This part ties a drilling quill to the ball nut that pushes it. Zero: the quill's axis and the shoulder on its tail.

- Tail: 44.92 mm seat behind a 60 mm shoulder. An M45 locknut can be run forward as far as 34 mm. A 4 × 28 mm key stands 1.5 mm proud, level and away from the screw.
- Screw axis: 66 mm away, on the left seen from the rear, 18° below level. Nut body 36 mm; its flange, 58 mm with flats 44 mm apart, lies on your rear face. Six M6 screws on a 47 mm circle, at 45°, 90° and 135° either side of the outer flat. The nut must shift 0.2 mm to find its line.
- On top: a guide key, 14 mm wide, at 31 mm height, with an 8 mm cross tenon and two M4 screws 18 mm apart.
- Room: a 76 mm bore, with a 52 mm wide window toward the screw.

Peak thrust 7 kN, twist 42 N·m. 300 a year.

Thrust 66 mm off the quill's axis bends this part with 7,000 × 0.066 = 462 N·m, so it is a solid C45 plate, 36 mm thick, which is 2 mm more than the locknut's reach. If the section through the tail's bore took it all, its walls, 8.5 mm under the key's seat and 11.5 mm opposite, would see about 107 MPa. At the 34.5 mm waist the stress is 28 MPa.

The outline is two rounds, 34 and 29 mm in radius, joined by 14 mm waists. That keeps it inside the 76 mm bore and narrow where it passes the window. The end is cut flat like the nut's flange.

Both bores are milled in one set-up, so they are parallel. The nut's bore is 36.4 mm, which gives the 0.2 mm of shift. The key's seat is 3 mm deep, and a groove across it takes blows along the travel off the M4 screws. Broached keyway, blackened.

CAD program (CadQuery, mm):

```python
"""Yoke. Its z runs to the rear from the tail's shoulder, and its y is up."""

import math
import cadquery as cq


def polar(r, angle, about=(0, 0)):
    return about[0] + r * math.cos(math.radians(angle)), about[1] + r * math.sin(math.radians(angle))


SCREW_OFFSET = 66
SCREW_ANGLE = 198
SCREW_AT = polar(SCREW_OFFSET, SCREW_ANGLE)
PITCH = {4: 0.7, 5: 0.8, 6: 1, 8: 1.25}
LEAD_IN = 0.5
KEY = {4: (4, 2.5, 1.8), 6: (6, 3.5, 2.8), 10: (8, 5, 3.3)}  # DIN 6885 by width: height, depth in shaft, in hub
YOKE_T = 36
YOKE_BORE = 45
YOKE_R = 34
YOKE_WAIST_R = 14
KEY_W = 14
KEY_SEAT_H = 31
KEY_SCREW_PITCH = 18
YOKE_KEY = (4, 28)
TENON_W = 8
TENON_GROOVE = 3
NUT_D = 36
NUT_FLANGE_D = 58
NUT_FLATS = 44
NUT_PCD = 47
NUT_SEAT = NUT_D + 0.4  # the nut finds the screw's line before it is tightened
NUT_THREAD_DEPTH = 12
NUT_HOLE_ANGLES = (45, 90, 135, 225, 270, 315)
NUT_HOLES = [polar(NUT_PCD / 2, SCREW_ANGLE + a, SCREW_AT) for a in NUT_HOLE_ANGLES]


def is_rim(edge, *diameters):
    """Whether this is a round edge with one of these diameters."""
    return edge.geomType() == "CIRCLE" and any(abs(2 * edge.radius() - d) < 1e-3 for d in diameters)


def drilled_depth(d, depth):
    return depth + 2 * PITCH[d]


def tapped(body, points, d, depth):
    """A blind metric thread at each of the points on the body's workplane."""
    return (
        body.pushPoints(points).hole(d, depth)
        .pushPoints(points).hole(d - PITCH[d], drilled_depth(d, depth))
    )


def yoke_outline():
    flange_r = NUT_FLANGE_D / 2
    a, b = YOKE_R + YOKE_WAIST_R, flange_r + YOKE_WAIST_R
    along = (a * a - b * b + SCREW_OFFSET**2) / (2 * SCREW_OFFSET)
    up = math.sqrt(a * a - along * along)
    # where the waist meets the round of the bore and that of the nut
    bore_x, bore_y = along * YOKE_R / a, up * YOKE_R / a
    nut_x, nut_y = SCREW_OFFSET + (along - SCREW_OFFSET) * flange_r / b, up * flange_r / b
    flat_x = SCREW_OFFSET + NUT_FLATS / 2
    flat_y = math.sqrt(flange_r**2 - (NUT_FLATS / 2) ** 2)
    return (
        cq.Workplane("XY")
        .transformed(rotate=(0, 0, SCREW_ANGLE))
        .moveTo(flat_x, -flat_y)
        .lineTo(flat_x, flat_y)
        .threePointArc((SCREW_OFFSET, flange_r), (nut_x, nut_y))
        .threePointArc((along, up - YOKE_WAIST_R), (bore_x, bore_y))
        .threePointArc((-YOKE_R, 0), (bore_x, -bore_y))
        .threePointArc((along, YOKE_WAIST_R - up), (nut_x, -nut_y))
        .threePointArc((SCREW_OFFSET, -flange_r), (flat_x, -flat_y))
        .close()
    )


yoke = (
    yoke_outline()
    .moveTo(0, 0).circle(YOKE_BORE / 2)
    .moveTo(SCREW_OFFSET, 0).circle(NUT_SEAT / 2)
    .extrude(YOKE_T)
    .edges().filter(lambda e: is_rim(e, YOKE_BORE, NUT_SEAT))
    .chamfer(LEAD_IN)
)
yoke = yoke.cut(
    cq.Workplane("XY").box(
        YOKE_BORE / 2 + KEY[YOKE_KEY[0]][2], YOKE_KEY[0], YOKE_T, centered=(False, True, False)
    )
)
yoke = tapped(
    yoke.copyWorkplane(cq.Workplane("XY", origin=(0, 0, YOKE_T))), NUT_HOLES, 6, NUT_THREAD_DEPTH
)
yoke = yoke.cut(  # seat of the guide key
    cq.Workplane("XY", origin=(0, KEY_SEAT_H, 0))
    .box(KEY_W, YOKE_R, YOKE_T, centered=(True, False, False))
)
yoke = yoke.cut(  # groove for its tenon
    cq.Workplane("XY", origin=(0, KEY_SEAT_H - TENON_GROOVE, YOKE_T / 2))
    .box(2 * YOKE_R, YOKE_R, TENON_W, centered=(True, False, True))
)
# the two screws that hold the guide key on the yoke
yoke = (
    yoke.copyWorkplane(cq.Workplane("ZX", origin=(0, KEY_SEAT_H, 0)))
    .pushPoints([(YOKE_T / 2 + side * KEY_SCREW_PITCH / 2, 0) for side in (-1, 1)])
    .hole(4, KEY_SEAT_H)
)

result = yoke
```
